A two-piece track sprocket needs its chassis-side half. The joint with the outer half is z = 0, and negative z points to the chassis.

A metal coupling comes from the chassis: 11.5 mm across up to a shoulder at z = -4.5, then a spigot of 8.5 mm with two flats at 7.0 mm, which runs on through the joint. This half seats on the shoulder and must sit on the flats without rattle. A central screw clamps it from outside.

The outer half has two holes, 2.5 mm across and 9 mm deep, 7.6 mm either side of the axis, square to the flats. Use them to keep the teeth in phase, with a tooth on the line through the holes.

The track has 7.6 mm pitch, 20 to a turn, and round lugs of 1.6 mm radius. Teeth may lie between z = -15.9 and -10.1. The track's horns reach in to 17.8 mm radius around z = -4. Torque peaks at 0.08 N m, and weight on the wheel at 5 N. Make 8,000 a year, for indoor use.

The teeth must sit some 12 mm behind the joint, while the horns need room between. A trumpet-shaped wall does both: it is 10.6 mm in radius at the joint and flares back to the tooth ring. It is a closed shell that comes straight out of a mould, so ABS serves. Its wall grows from 1.6 mm at the neck to about 2.6 mm at the ring. The collar round the spigot is thicker, about 4 mm, so it sets the cooling time, and the first mouldings must be checked for sink at the joint and the shoulder.

The ring has 20 teeth, 2.5 mm thick, from z = -14.2 to -11.7, with bevelled tips on the outward face to guide links in.

A bore of 12 mm clears the coupling's body and ends on its shoulder. Beyond that the hole follows the spigot with 0.2 mm of play. Two small ribs on each flat are 0.09 mm tight together, so they crush and stop the rattle without a close moulding tolerance.

Two pegs, 2.4 mm across and 3 mm high, enter the outer half and hold the phase within 0.4 degrees.

The part in build123d (millimetres):

```python
"""Inner sprocket."""

from math import cos, pi, radians, sin, tan
from build123d import *

UP = (Align.CENTER, Align.CENTER, Align.MIN)
DRAFT, SEAT_DRAFT = 1.0, 0.6
SLOPE = tan(radians(DRAFT))
WALL = 1.6
ROOT_R = 0.5
CHAMFER = 0.4
CRUSH_RIB_R = 0.5
PITCH = 7.6
TEETH = 20
TOOTH_ANGLE = 360 / TEETH
PITCH_R = PITCH / 2 / sin(pi / TEETH)
EYE_R = 1.6
SPIGOT_D = 8.5
SPIGOT_FLATS = 7.0
KEY_L = 4.5
KEY_PLAY = 0.2
KEY_CRUSH = 0.09
PEG_R = 7.6
PEG_D = 2.4
PEG_H = 3.0
INNER_RING_Z = -14.2
RING_T = 2.5
TIP_R, ROOT_CIRCLE_R, GULLET_R, FLANK_ANGLE = 25.5, PITCH_R - EYE_R - 0.05, 1.8, 47
TOOTH_LEAD = (1.0, 0.5)  # radial and axial; the bevel on the rings' facing sides leads a link in that arrives off line
RING_R, RING_STEP_R, RING_STEP = 18.2, 19.8, 0.5
TRUMPET_HUB_R = 7.5
TRUMPET_NECK_R = 10.6
TRUMPET_BOW = 1.0
TRUMPET_BORE_D = 12.0


def polar(r, angle):
    return r * cos(radians(angle)), r * sin(radians(angle))


def outline(points, plane=Plane.XZ):
    """A closed profile of straight lines."""
    with BuildSketch(plane) as profile:
        with BuildLine():
            Polyline(*points, close=True)
        make_face()
    return profile.sketch


def corners(profile, *points):
    """The vertices of a profile that lie at the given points."""
    return [profile.vertices().sort_by_distance((*point, 0))[0] for point in points]


def flatted(d, across, plane=Plane.XY):
    """A circle with two flats, which face the plane's y."""
    with BuildSketch(plane) as section:
        Circle(d / 2)
        Rectangle(2 * d, across, mode=Mode.INTERSECT)
    return section.sketch


def crush_rib(length):
    """A round rib with a lead-in at its upper end."""
    with BuildPart() as rib:
        Cylinder(CRUSH_RIB_R, length, align=UP)
        chamfer(rib.edges().sort_by(Axis.Z)[-1], CHAMFER)
    return rib.part


def tooth_ring(z):
    """Teeth with round gullets for the links' lugs; a tooth stands on each axis."""
    depth, side = polar(GULLET_R, FLANK_ANGLE)
    foot = Vector(-depth, side)
    top = foot + Vector(side, depth) * 2
    with BuildSketch(Plane.XY.offset(z)) as ring:
        Circle(TIP_R)
        Circle(RING_STEP_R, mode=Mode.SUBTRACT)
        with BuildSketch(mode=Mode.PRIVATE) as gullet:
            with BuildLine():
                ThreePointArc(foot, (-GULLET_R, 0), (foot.X, -foot.Y))
                Polyline(foot, top, (top.X, -top.Y), (foot.X, -foot.Y))
            make_face()
        with PolarLocations(ROOT_CIRCLE_R + GULLET_R, TEETH, start_angle=TOOTH_ANGLE / 2):
            add(gullet.sketch, mode=Mode.SUBTRACT)
    return ring.sketch


def tooth_bevel(z, way):
    """What the lead-in takes off the teeth's tips on their face at z; the teeth lie toward way."""
    radial, axial = TOOTH_LEAD
    with BuildPart() as bevel:
        revolve(outline([(TIP_R - radial, z), (TIP_R + radial, z), (TIP_R + radial, z + way * 2 * axial)]), Axis.Z)
    return bevel.part


back, bore_r = INNER_RING_Z, TRUMPET_BORE_D / 2
lip, mouth = (RING_STEP_R, back + RING_T), (RING_R, back + RING_STEP)
neck, throat = (TRUMPET_NECK_R, 0), (TRUMPET_NECK_R - WALL / 2, -WALL - RING_STEP)
with BuildPart() as sprocket:
    extrude(tooth_ring(back), RING_T)
    add(tooth_bevel(back + RING_T, -1), mode=Mode.SUBTRACT)
    # Trumpet from the ring to the hub, which reaches back over the coupling
    with BuildSketch(Plane.XZ) as profile:
        with BuildLine():
            Polyline(mouth, (RING_STEP_R, mouth[1]), lip)
            SagittaArc(lip, neck, TRUMPET_BOW)
            Polyline(neck, (0, 0), (0, -KEY_L), (bore_r, -KEY_L), (bore_r - (back + KEY_L) * SLOPE, back), (TRUMPET_HUB_R, back), (TRUMPET_HUB_R - back * SLOPE, throat[1]), throat)
            SagittaArc(mouth, throat, TRUMPET_BOW)
        make_face()
        fillet(corners(profile, throat, (TRUMPET_HUB_R, throat[1])), ROOT_R)
    revolve(axis=Axis.Z)
    # The bore takes the coupling's spigot; two ribs grip each flat
    extrude(flatted(SPIGOT_D + KEY_PLAY, SPIGOT_FLATS + KEY_PLAY), -KEY_L, mode=Mode.SUBTRACT)
    shoulder = sprocket.faces().filter_by(Plane.XY).sort_by_distance((0, 0, -KEY_L))[0]
    chamfer(shoulder.inner_wires()[0].edges(), CHAMFER)
    with GridLocations(SPIGOT_FLATS / 2, SPIGOT_FLATS - KEY_CRUSH + 2 * CRUSH_RIB_R, 2, 2):
        add(crush_rib(KEY_L - 2 * CHAMFER), rotation=(180, 0, 0))
    # Pegs that enter the outer half
    with GridLocations(0, 2 * PEG_R, 1, 2):
        Cone(PEG_D / 2, PEG_D / 2 - PEG_H * tan(radians(SEAT_DRAFT)), PEG_H, align=UP)
    chamfer(sprocket.edges().group_by(Axis.Z)[-1], CHAMFER)

result = sprocket.part
```
